The screen mast of a delivery robot is bolted down through an opening at the front of the deck. A flange between the mast and its support closes that opening and holds the deck's front edge down.

From the mast's middle, across and rearward:
- Below: a mast plate 150 mm wide that ends 44 mm behind the middle, with 6 mm dowels at 45 mm either side that pass up into the mast.
- Above: the mast's sole, 147 x 43 mm, drawn down by M6 bolts at 52 mm either side and 12 mm fore and aft.
- A folded collar stands on the flange, 156.4 mm wide outside, from 23 mm ahead to 27.5 mm behind.
- Cables rise through a 70 x 28 mm way.
- The deck begins 75.8 mm either side. With its mat it slides in from the rear, its top 1 mm below the flange.
- Heaving at the deck's front pulls up with 270 N, half the empty robot's weight.
- One per robot, 200 a year.

A flat plate of 3 mm S235, 216 x 72 mm, does both jobs. Across, it laps the deck by 32 mm on each side. A pull of 135 N a side at the very edge bends it with about 4.5 N m over a 72 x 3 mm section, which is 41 MPa. The deck can rise 1 mm and no further, yet it slides out rearward without touching the mast's bolts.

The plate sits 8 mm behind the mast's middle. That brings its rear edge level with the mast plate and leaves about 16 mm behind the collar and 5 mm ahead of it, enough for the weld.

The dowels must locate the mast and nothing else. Their holes here are 6.6 mm and the bolt holes 7.5 mm, so the flange is simply clamped. The cable way has 10 mm corners, easy on the conduit. The blank is cut flat and coated once the collar is welded on.

CAD program (CadQuery, mm):

```python
"""Foot flange."""

import cadquery as cq


def both(*points):
    """Each place and its twin on the other side of x = 0."""
    return [(side * x, y) for x, y in points for side in (1, -1)]


def corners(across, along, x=0, y=0):
    """Four places in a rectangle about x, y."""
    return [(x + i * across / 2, y + j * along / 2) for j in (-1, 1) for i in (1, -1)]


CLEAR = {3: 3.4, 4: 4.5, 6: 6.6, 8: 8.4}  # clearance holes
WIDE = {4: 5.5, 6: 7.5}  # clearance holes across bends and welds
MAST_YS = (-349, -303)
MAST_Y = sum(MAST_YS) / 2
FOOT = (216, 72, 3)
FOOT_Y = -318
FOOT_FIX = corners(104, 24)
FOOT_DOWELS = both((45, 0))
FOOT_HOLE = (70, 28)


def rounded(w, h, t, r, at=(0, 0)):
    return (
        cq.Workplane("XY")
        .center(*at)
        .rect(w, h)
        .extrude(t)
        .edges("|Z")
        .fillet(r)
    )


t = FOOT[2]
bolt = WIDE[6]
dowel_hole = CLEAR[6]

result = (
    rounded(*FOOT, 4, (0, FOOT_Y - MAST_Y))
    .cut(rounded(*FOOT_HOLE, t, 10))
    .faces(">Z")
    .workplane(origin=(0, 0, t))
    .pushPoints(FOOT_FIX)
    .hole(bolt)
    .faces(">Z")
    .workplane(origin=(0, 0, t))
    .pushPoints(FOOT_DOWELS)
    .hole(dowel_hole)
)
```
